- Covers the top of an equipment enclosure on an indoor vehicle, keeping out dust and fingers. Nobody steps on it and nothing is stored there.
- Enclosure outside, over its wall panels: 800 x 1800 mm. The roof also covers the panels' top edges.
- It lies on a welded frame of 38.1 mm tube. The two long rails have their centre lines 379 mm each side of the middle, with M4 threads at ±230 and ±700 mm along them.
- The threads may be off by up to 0.7 mm, as the frame is welded.
- Hands touch the rim during service.
- 20 a year.

With only its own weight to carry, a flat sheet is enough: 1.9 mm DC01, laser-cut to the full 800 x 1800 mm so that it closes the tops of the panels. It weighs about 21 kg.

The free span between the rails is 720 mm. As a simply supported strip it sags about 4 mm, which a cover can accept. Bent-down edges would stiffen it, but they would stand outside the wall panels.

Eight holes of 5.5 mm take the M4 screws. That leaves 0.75 mm of float all round, enough for the welded frame's error. The corners have a 2 mm radius and the cut edges are broken by 0.3 mm before powder coating, as hands meet them and paint thins on a sharp edge.

The part in CadQuery (millimetres):

```python
"""Roof."""

import cadquery as cq

CLEAR = {3: 3.4, 4: 4.5, 5: 5.5, 6: 6.6, 8: 9, 10: 11, 12: 13.5, 16: 17.5, 20: 22, 24: 26}  # ISO 273 medium
WIDTH = 1800
SHEET = 1.9
EDGE_BREAK = 0.3
POST = 38.1
HOUSE_D = 800
PANEL_SCREW_HOLE = CLEAR[5]  # for M4, with room for the welded frame's tolerance
ROOF_SCREWS = (-700, -230, 230, 700)
POST_X = HOUSE_D / 2 - SHEET - POST / 2

ROOF_HOLES = [(s * POST_X, y) for s in (-1, 1) for y in ROOF_SCREWS]
edge = EDGE_BREAK

# Breaks both rims of the sheet; small holes stay square.
result = (
    cq.Workplane("XY")
    .box(HOUSE_D, WIDTH, SHEET, centered=(True, True, False))
    .edges("|Z")
    .fillet(2)
    .faces("<Z or >Z")
    .edges()
    .chamfer(edge)
    .faces(">Z")
    .workplane(origin=(0, 0, SHEET))
    .pushPoints(ROOF_HOLES)
    .hole(PANEL_SCREW_HOLE)
)
```
